- Carries a drone's right rear motor and folds half a turn. 500,000 a year.
- Datum: pivot axis, at the face that bears on the body.
- Pod centre: 96.4 mm from the axis, 47.8 mm outboard along it; pod underside 10.8 mm below the axis.
- Motor: 21 mm base, seated 8.2 mm above that underside, three M2 screws on 8 mm radius. Its 24.4 mm bell turns from 3.2 mm above the seat. Its shaft ends 1.7 mm below the seat and carries a 6 mm clip there.
- Pivot, inward from the datum: steel shim 10 × 16 mm, bush bore 8.2 mm, a sliding cam with two keys reaching in to 3.3 mm radius, a 35 N spring, and a size 7 retaining clip at 17 mm.
- Stop: a level face 9.1 mm above the axis, reaching 10.8 mm toward the pod. Spread, the arm is tilted up 5°.
- Three AWG20 motor leads pass through the pivot.
- A lid and a cap, each 1.2 mm, close beam and pod from below. Two 1.7 mm thread-forming screws hold the cap, on 9.8 mm radius: seen from above, 95° anticlockwise and 78° clockwise from the beam's outward line.
- Thrust 5.2 N; humid air.

Thrust loads the pivot two ways: 5.2 N × 96.4 mm = 0.50 N m onto the stop, and 5.2 × 47.8 mm = 0.25 N m that tips the arm off its bearing face. Against tipping I give the root a 15.2 mm boss. The spring holds it flat up to 35 N × 7.6 mm = 0.27 N m, which is little to spare. The top of the root slopes by 4.7°, a little less than the arm's tilt, so it meets the level stop at the stop's far end first, where the lever is longest.

Glass-filled nylon lets me mould beam, pod and journal as one. The beam is a channel 8.6 mm wide with 1.1 mm walls, open below so that the leads can be laid in. A slotted rib grips them.

The journal is 8 mm, 0.2 mm under its bush, because nylon swells in damp air. It has two keyways for the cam, a groove for the clip, and a bore of 4.7 mm at its mouth for the leads.

The pod's rim ends 2.7 mm above the motor's seat, so the bell turns 0.5 mm clear of it.

The part in build123d (millimetres):

```python
"""Right rear arm."""

import math
from functools import cache
from build123d import *

WALL = 1.2
DRAFT = 0.6
FILLET = WALL / 2  # where walls meet inside a moulding
PILOT = 1.4
BOSS = 3.8
ARM_WALL = 1.1
CAM_HEIGHT = 1.1
SLIDER = 1.9
SPRING_ROOM = 8.2
PIVOT_SWEEP = 26.5
REAR_TILT = 5  # the rear motors lean forward and in
REAR_POD = (96.4, 47.8, -10.8)
REAR_BEAM, REAR_BEAM_OFFSET = 8.6, 0.7
REAR_RIB = (26, REAR_BEAM_OFFSET, -3, 2.6)
PIVOT_R = 9
SEAT_R = 10.8
JOURNAL_D, JOURNAL_BORE, KEYWAY_FLOOR, KEYWAY = 8, 4.4, 3.2, 18  # two keyways: radius of their floor and half angle
THRUST_FACE = 15.2
PIVOT_CAM_TIP = 5.8
POD_D, POD_HEIGHT, POD_CAP, POD_DECK, DECK_THICKNESS = 25.6, 10.9, 1.2, 8.2, 1.4
LAMP_X = 7
LAMP_R = 8.5
POD_SCREW_R = 9.8
POD_SCREW_ANGLES = (95, -78)
MOTOR_SCREW_R = 8
BEARING_D = 7
ADD, CUT, KEEP = Mode.ADD, Mode.SUBTRACT, Mode.INTERSECT
SIDE = Plane.YZ  # sketches in (y, z), extruded along x
FRONT = Plane((0, 0, 0), x_dir=(0, 0, 1), z_dir=(0, 1, 0))  # sketches in (z, x), extruded along y


def tan(degrees):
    return math.tan(math.radians(degrees))


def polar(r, degrees):
    return r * math.cos(math.radians(degrees)), r * math.sin(math.radians(degrees))


def on_line(line, u):
    (u0, v0), (u1, v1) = line
    return v0 + (v1 - v0) * (u - u0) / (u1 - u0)


def box(u0, u1, v0, v1, r=0):
    return [(u0, v0, r), (u1, v0, r), (u1, v1, r), (u0, v1, r)]


def anticlockwise(points):
    area = sum(a[0] * b[1] - b[0] * a[1] for a, b in zip(points, [*points[1:], points[0]]))
    return list(points) if area > 0 else list(points)[::-1]


def sketch(points):
    """A polygon; a third number rounds that corner. A finished sketch passes through."""
    if not isinstance(points, (list, tuple)):
        return points
    points = anticlockwise(points)
    with BuildSketch() as drawn:
        Polygon(*(p[:2] for p in points), align=None)
        for p in points:
            if p[2:] and p[2]:
                fillet(drawn.vertices().sort_by_distance((*p[:2], 0))[0], p[2])
    return drawn.sketch


def discs(spots, d):
    with BuildSketch() as drawn:
        with Locations(*(p[:2] for p in spots)):
            Circle(d / 2)
    return drawn.sketch


def disc(d):
    return discs([(0, 0)], d)


def sectors(r0, r1, a0, a1, count=1):
    with BuildSketch() as drawn:
        for k in range(count):
            start, end = a0 + k * 360 / count, a1 + k * 360 / count
            with BuildLine():
                CenterArc((0, 0), r1, start, end - start)
                Line(polar(r1, end), polar(r0, end))
                CenterArc((0, 0), r0, start, end - start)
                Line(polar(r0, start), polar(r1, start))
            make_face()
    return drawn.sketch


def feature(solid, mode=ADD, twin=False):
    """Applies a solid to the part being built; twin repeats it on the left side."""
    add([*solid.solids(), *(s.mirror(Plane.YZ) for s in solid.solids() if twin)], mode=mode)


def rounded(solid, way, r=FILLET, over=-math.inf):
    """The solid with a radius wherever its faces that look up (1) or down (-1), and lie over a height, meet its sides."""
    solid = solid.solid()
    rims = [edge for face in solid.faces() if face.normal_at().Z * way > 0.6 and face.center().Z > over for edge in face.edges()]
    return solid.fillet(r, [edge for edge in rims if rims.count(edge) == 1])


def pad(outline, z0, z1, taper=0.0, on=Plane.XY, mode=ADD, twin=False, edge=0.0):
    """Extrudes an outline from z0 to z1 of a plane, narrowing by the taper on its way; edge is a radius round its far end."""
    if isinstance(outline, list):  # a corner's radius must outlast the draft
        outline = [(*p[:2], max(p[2], abs(z1 - z0) * tan(taper) + 0.25)) if p[2:] and p[2] else p for p in outline]
    face = sketch(outline)
    with BuildPart() as tool:
        extrude(face, amount=abs(z1 - z0), dir=(0, 0, 1))
    solids = [s.draft(s.faces().filter_by(Plane.XY, reverse=True), Plane.XY, taper) if taper else s for s in tool.solids()]
    solids = [rounded(s, 1, edge) if edge else s for s in solids]
    feature(on.location * Pos(0, 0, z0) * Compound([s if z1 > z0 else s.mirror(Plane.XY) for s in solids]), mode, twin)


def pocket(outline, z0, z1, taper=0.0, on=Plane.XY, twin=False, edge=0.0):
    pad(outline, z0, z1, taper, on, CUT, twin, edge)


def trim(outline, z0, z1, taper=0.0, on=Plane.XY):
    pad(outline, z0, z1, taper, on, KEEP)


POD_SCREWS = [polar(POD_SCREW_R, a) for a in POD_SCREW_ANGLES]
MOTOR_SCREWS = [polar(MOTOR_SCREW_R, 120 * k) for k in range(3)]
REAR_BEAM_PLANE = Plane((0, 0, 0), x_dir=(*polar(1, PIVOT_SWEEP), 0), z_dir=(0, 0, 1))
REAR_POD_PLANE = Plane(REAR_POD, x_dir=REAR_BEAM_PLANE.x_dir, z_dir=(0, 0, 1))
LEAD_SLOT = box(-11.4, -5.2, -2.6, 2.6, 1)


def pod_outline(by=0.0, lamp=False):
    with BuildSketch() as drawn:
        Circle(POD_D / 2 - by)
        if lamp:
            turn = math.degrees(math.acos((POD_D / 2 - LAMP_R) / LAMP_X))
            (x0, y0), (x1, y1) = polar(POD_D / 2 - by, turn), polar(LAMP_R - by, turn)
            with BuildLine():
                ThreePointArc((x0, y0), (by - POD_D / 2, 0), (x0, -y0))
                Line((x0, -y0), (LAMP_X + x1, -y1))
                ThreePointArc((LAMP_X + x1, -y1), (LAMP_X + LAMP_R - by, 0), (LAMP_X + x1, y1))
                Line((LAMP_X + x1, y1), (x0, y0))
            make_face(mode=Mode.REPLACE)
    return drawn.sketch


def neck(half, off=0.0):
    """The flare from the beam into its pod."""
    return [(-21, off - half + 0.3), (-14.5, off - half - 0.5, 8), (-8, -9.2), (-8, 9.2), (-14.5, off + half + 0.5, 8), (-21, off + half - 0.3)]


def hollow_pod(on, lamp=False):
    """Motor cup above the deck, wire room below it, and the holes."""
    under = POD_DECK - DECK_THICKNESS
    pocket(disc(POD_D - 2.6), POD_HEIGHT + 8, POD_DECK, 1, on=on, edge=FILLET)
    with BuildPart() as room:
        pad(pod_outline(ARM_WALL, lamp), -2, under, 1, edge=FILLET)
        pocket(discs(POD_SCREWS, BOSS + 0.4), under, POD_CAP, 1)
    feature(on.location * room.part, CUT)
    pocket(discs(POD_SCREWS, PILOT), 0, under - 0.6, on=on)
    pocket(discs(MOTOR_SCREWS, 2.2), under - 1, POD_DECK + 1, on=on)
    pocket(disc(BEARING_D), under - 1, POD_DECK + 1, on=on)
    pocket(LEAD_SLOT, under - 1, POD_DECK + 1, on=on)


def wire_rib(x, y, z, gap, top, on=Plane.XY):
    """Leaves a rib across a beam's channel, slotted from below to grip the leads."""
    with BuildPart() as rib:
        pad(box(x - 0.7, x + 0.7, y - 5, y + 5), top, z - 2.4, DRAFT)
        pocket(box(y - gap / 2, y + gap / 2, z - 6, z + gap / 2, gap / 2 - 0.1), x - 1, x + 1, on=SIDE)
    feature(on.location * rib.part, CUT)


def rear_top(x):
    return on_line(((0, PIVOT_R), (REAR_POD[0] - 18, REAR_POD[2] + 15)), x)


REAR_BOTTOM = ((0, -PIVOT_R), (REAR_POD[0] - 16, REAR_POD[2]))
COVER_START = -3.4


def under_rear_beam(up):
    (x0, z0), (x1, z1) = REAR_BOTTOM
    return [(on_line(REAR_BOTTOM, COVER_START) + up, COVER_START), (z1 + up, x1), (z1 + up, 140), (-40, 140), (-40, COVER_START)]


def rear_beam(by=0.0):
    half = REAR_BEAM / 2 - by
    return box(-14, math.hypot(*REAR_POD[:2]) - 8, REAR_BEAM_OFFSET - half, REAR_BEAM_OFFSET + half)


def rear_side(by=0.0):
    """The beam seen along the pivot axis, in (z, x); its root is flat for the ledge that stops it."""
    x1, z1 = REAR_BOTTOM[1]
    flat, r, low = SEAT_R + 1.5, PIVOT_R - by, 9 * by
    return [(-r - low, -r, r - 0.3), (r, -r, r - 0.3), (r, 0.4, 5 * by), (r - flat * tan(REAR_TILT) + 0.1, flat, 50 * by),
            (rear_top(110) - by, 110), (z1 - low, 110), (z1 - low, x1)]


REAR_POD_SIDE = Plane(REAR_POD_PLANE.location * FRONT.location)


@cache
def rear_arm_skin():
    with BuildPart() as skin:
        pad(rear_beam(), REAR_POD[2], 12, DRAFT, on=REAR_BEAM_PLANE)
        trim(box(-20, 130, 0.2, 80), REAR_POD[2], 12, DRAFT)
        trim(rear_side(), 0, 70, on=FRONT)
        pocket([(POD_HEIGHT + 6, -21), (POD_HEIGHT - 0.2, -15), (POD_HEIGHT - 0.2, 0), (POD_HEIGHT + 6, 0)], -10, 10, on=REAR_POD_SIDE)
        pad(disc(THRUST_FACE), 0, 0.6, on=FRONT)
        pad(neck(REAR_BEAM / 2, REAR_BEAM_OFFSET), 0, POD_HEIGHT - 0.6, 3, on=REAR_POD_PLANE)
        pad(pod_outline(), 0, POD_HEIGHT, 1, on=REAR_POD_PLANE)
    return skin.part


CLIP_AT = PIVOT_CAM_TIP + CAM_HEIGHT + SLIDER + SPRING_ROOM  # DIN 6799 7
JOURNAL_LENGTH, BORE_END = CLIP_AT + 2.6, 2


def keyed(d, play=0.0):
    """The journal's section, its two keyways along x."""
    half = KEYWAY - math.degrees(play / JOURNAL_D)
    with BuildSketch() as drawn:
        Circle(d / 2 + play)
        add(sectors(KEYWAY_FLOOR + play, d, -half, half, 2), mode=CUT)
    return drawn.sketch


@cache
def rear_channel():
    under = POD_DECK - DECK_THICKNESS
    with BuildPart() as room:
        pad(rear_beam(ARM_WALL), REAR_POD[2] - 2, 12, DRAFT, on=REAR_BEAM_PLANE)
        trim(rear_side(WALL), -5, 70, on=FRONT)
        trim(box(-2.4, 130, 1.3, 80), REAR_POD[2] - 2, 12, DRAFT)
        pocket([(under + 12, -24.5), (under, -12.5), (under, 0), (under + 12, 0)], -10, 10, on=REAR_POD_SIDE)
        add(rounded(room.part, 1), mode=Mode.REPLACE)
        wire_rib(*REAR_RIB, 10, REAR_BEAM_PLANE)
    return room.part


@cache
def make_right_rear_arm():
    with BuildPart() as arm:
        add(rear_arm_skin())
        pocket(under_rear_beam(POD_CAP), -5, 70, on=FRONT)
        add(rear_channel(), mode=CUT)
        hollow_pod(REAR_POD_PLANE)
        # hollow journal: the motor leads pass through it, the sliding cam rides in its keyways
        pad(disc(JOURNAL_D), 0, 0.4 - PIVOT_CAM_TIP, on=FRONT)
        for d, y0, y1 in ((JOURNAL_D, 0, -CLIP_AT), (7, 0, -JOURNAL_LENGTH), (JOURNAL_D, -CLIP_AT - 0.95, -JOURNAL_LENGTH)):
            pad(Rot(0, 0, REAR_TILT) * keyed(d), y0, y1, on=FRONT)
        chamfer(arm.faces().sort_by(Axis.Y)[0].edges(), 0.3)
        pocket(disc(JOURNAL_BORE + 0.3), -JOURNAL_LENGTH, BORE_END, DRAFT, on=FRONT)
    return arm.part


result = make_right_rear_arm()
```
